Needed, 600 a year: the piece that fixes a sheet-metal fan to the top of a vertical shaft in a chamber at up to 100 °C. The fan is a 1 mm disc with three 3.4 mm holes on a 17 mm circle, held from below by M3 x 8 screws. Its blades stand up from 34 mm radius outward. The shaft is 8 mm thick, turns at up to 1,200 rpm and ends 14 mm above the disc's upper face, with a flat 0.5 mm deep centred 7 mm above that face. A tray moves 23.5 mm above the disc. Liquid may drip on the fan, and the disc has to shed it clear of the shaft's passage in the floor below. The fan must come off for service.

Drips decide how the screws are held. If the threads ran through, liquid could follow them down under the disc, right above the shaft's passage. So the three M3 holes are blind from below: 8 mm of thread for the 7 mm of screw that enters, and a drilled end that stops about 2 mm under the top.

The body is a plain turned ring, 24 mm across and 14 mm high, level with the shaft's end. On the 17 mm circle that leaves 3 mm of metal between thread and bore and 2 mm outside. The bore is 8 mm, close on the shaft, so the fan runs true.

An M4 set screw enters at half height and bears on the flat. It lies midway between two of the fan screws, so the holes stay nearly 4 mm apart, and a 6 mm screw sinks below the surface. Aluminium 6061 bears the heat, doesn't rust and keeps the turning mass low.

The part in CadQuery (millimetres):

```python
"""Fan hub."""

from math import cos, radians, sin
import cadquery as cq

TAP_RUNOUT = 3


def polar(r, *angles):
    return [(r * cos(radians(a)), r * sin(radians(a))) for a in angles]


HUB_D, HUB_H, HUB_THREAD, HUB_SCREWS = 24, 14, 8, polar(8.5, 60, 180, 300)
SHAFT_D = 8
HUB_SCREW_Z = HUB_H / 2


def drilled(d, deep):
    """A blind hole up from z = 0, ending in the drill's point."""
    return (
        cq.Workplane("XZ")
        .polyline([(0, 0), (d / 2, 0), (d / 2, deep), (0, deep + 0.3 * d)])
        .close()
        .revolve(360, (0, 0, 0), (0, 1, 0))
    )


def tapped(d, deep):
    """A blind thread up from z = 0, and the tap drill's hole behind it."""
    thread = cq.Workplane("XY").circle(d / 2).extrude(deep)
    return thread.union(drilled({3: 2.5, 4: 3.3, 5: 4.2}[d], deep + TAP_RUNOUT))


def set_screw_hole(z, d=4):
    return cq.Workplane("YZ", origin=(0, 0, z)).circle(d / 2).extrude(20)


hub = cq.Workplane("XY").circle(HUB_D / 2).circle(SHAFT_D / 2).extrude(HUB_H)
for x, y in HUB_SCREWS:
    hub = hub.cut(tapped(3, HUB_THREAD).translate((x, y, 0)))
hub = hub.cut(set_screw_hole(HUB_SCREW_Z))

result = hub
```
